Between a toy robot's left arm and its click-stop wheel in the torso sits this visible round shoulder, which passes on up to 45 mN m as a child poses the arm. From the shoulder axis where it leaves the torso's side (distances outward), the wheel offers a 6.35 mm square socket, down to -4.6 mm, with two corners rounder than the others and a 2.3 mm screw from inside; the socket is turned 39 degrees down from the forearm's line, with the rounder corners at its rear. The hollow arm's top is cut away round a ball of 10.65 mm radius, centred on the axis at -1 mm; its centre plane starts 5.3 mm out and leans outward by 21.5 degrees toward its foot and by 5 toward the front; down that plane from the axis, ribs in the arm can grip a tongue about 10 mm wide 8.6 to 11.0 mm down, a 2.3 mm screw crosses square to the plane at 14.4 mm between posts 2.2 mm apart, and 100,000 are needed a year.

The part joins two frames at an angle, one square to the torso and one leaning with the arm. One ABS moulding does that without a joint that could work loose.

The dome is a 2 mm shell of 10.5 mm radius. Inside it a 6.2 mm square key runs down into the wheel's socket, with a pilot hole for the screw. Two rounder corners let it enter one way only, so the arm's range can't be assembled wrongly.

A lug, 9.6 mm wide and 2.2 mm thick, reaches down into the arm between the posts. Its root is 4.4 mm thick, where the arm's ribs grip it and the torque passes.

The mould opens along the shoulder axis, so the core that forms the leaning lug passes through the dome's skirt in the armpit. The lug's hole is drawn the same way, 22 degrees off the screw. The screw needs a width of 2.3 x cos 22° + 2.2 x sin 22° = 2.96 mm, so the hole's 3.4 mm leaves 0.44 mm of play.

The part in FreeCAD (millimetres):

```python
"""Shoulder dome left.

It is drawn as the right one, with Z outward from the torso's side, then mirrored, so that in the result outward is -Z.
X points forward along the forearm's line, Y up.
"""

import math

import FreeCAD as App
import Part
from FreeCAD import Vector

WALL = 2
FINE_DRAFT = 0.6
SHUT_OFF = 3.5  # the lean of an opening's edge, where the mould's halves shut on each other
PILOT_D = 1.9
DETENT_KEY = 6.2
DETENT_KEY_END = -4.6
ARM_MIDDLE = 39
ARM_TOE = 5
ARM_SPLAY = 21.5
FOREARM = 37.4
UPPER_ARM = 25.4
ARM_OFFSET = 5.3
DOME_R, DOME_SINK = 10.5, 1
LUG_SCREW = (-FOREARM, 11)
LUG = (9.6, 6.8, 22.5, 2.2)
LUG_PAD = (13.5, 24.5, 3.3)


def slope(degrees):
    return math.tan(math.radians(degrees))


def lug_outline(y0, y1, z, inset=0):
    """A rectangle as wide as the lug at height z, moved inward by inset."""
    x0, x1 = -FOREARM - LUG[0] / 2 + inset, -FOREARM + LUG[0] / 2 - inset
    y0, y1 = y0 + inset, y1 - inset
    return Part.makePolygon([Vector(x0, y0, z), Vector(x1, y0, z), Vector(x1, y1, z), Vector(x0, y1, z), Vector(x0, y0, z)])


def lug_prism(y0, y1, z0, z1, draft):
    """The lug's rectangle drawn from z0 to z1, narrowing by the draft."""
    return Part.makeLoft([lug_outline(y0, y1, z0), lug_outline(y0, y1, z1, (z1 - z0) * slope(draft))], True, True)


def pilot(mouth, bottom):
    """For a thread-forming screw: a cored hole with a lead-in, PILOT_D across at its mouth."""
    lead = 0.3
    radius = PILOT_D / 2
    taper = (bottom - mouth) * slope(FINE_DRAFT)
    return [
        Part.makeCone(radius + lead, radius, lead, Vector(0, 0, mouth)),
        Part.makeCone(radius, radius - taper, bottom - mouth - lead, Vector(0, 0, mouth + lead)),
    ]


arm_on_dome = App.Placement(
    Vector(0, 0, ARM_OFFSET),
    App.Rotation(Vector(0, 1, 0), -ARM_TOE) * App.Rotation(Vector(1, 0, 0), -ARM_SPLAY),
) * App.Placement(Vector(FOREARM, -UPPER_ARM, 0), App.Rotation())


def key_outline(z, grow=0):
    """The detent key's rounded square at height z, moved outward by grow."""
    half = DETENT_KEY / 2 + grow
    arcs = []
    for x, y, radius, start in ((1, 1, 1, 0), (-1, 1, 2.6, 90), (-1, -1, 2.6, 180), (1, -1, 1, 270)):
        radius += grow
        centre = Vector(x * (half - radius), y * (half - radius), z)
        angles = [math.radians(start + turn) for turn in (0, 45, 90)]
        arcs.append([centre + Vector(radius * math.cos(a), radius * math.sin(a), 0) for a in angles])
    edges = []
    for arc, following in zip(arcs, arcs[1:] + arcs[:1]):
        edges.append(Part.Arc(*arc).toShape())
        edges.append(Part.LineSegment(arc[-1], following[0]).toShape())
    return Part.Wire(edges)


def detent_key(root):
    """The square of the shoulder dome; two rounder corners let it into the wheel one way only."""
    grow = (root - DETENT_KEY_END) * slope(FINE_DRAFT)
    return Part.makeLoft([key_outline(root, grow), key_outline(DETENT_KEY_END)], True, True)


def dome_body(inset=0):
    ball = Part.makeSphere(DOME_R - inset, Vector(0, 0, -DOME_SINK))
    return ball.common(Part.makeBox(40, 40, 20, Vector(-20, -20, 0)))


def under_lug():
    """The core that forms the lug passes through the dome's skirt, in the armpit."""
    wires = []
    for drop in (0, 14):
        wire = lug_outline(LUG[1], LUG[2], -LUG[3] / 2, -drop * slope(SHUT_OFF))
        wires.append(wire.transformed(arm_on_dome.toMatrix()).translated(Vector(0, 0, -drop)))
    return Part.makeLoft(wires, True, True)


def make_shoulder_dome_right():
    screw = arm_on_dome.multVec(Vector(*LUG_SCREW, 0))
    lug = lug_prism(LUG[1], LUG[2], -LUG[3] / 2, LUG[3] / 2, 7)
    lug_root = lug_prism(LUG_PAD[0], LUG_PAD[1], -LUG[3] / 2, LUG_PAD[2], 7)
    key = detent_key(DOME_R - DOME_SINK - 1.4)

    part = dome_body().cut([dome_body(WALL), under_lug()])
    for piece in (
        lug.transformed(arm_on_dome.toMatrix()),
        lug_root.transformed(arm_on_dome.toMatrix()),
        key.rotated(Vector(0, 0, 0), Vector(0, 0, 1), -ARM_MIDDLE),
    ):
        part = part.fuse(piece).removeSplitter()
    screw_hole = Part.makeCylinder(3.4 / 2, 8, screw - Vector(0, 0, 4))
    return part.cut([*pilot(DETENT_KEY_END, 6.5), screw_hole]).removeSplitter()


result = make_shoulder_dome_right().mirror(Vector(0, 0, 0), Vector(0, 0, 1))
Part.show(result)
```
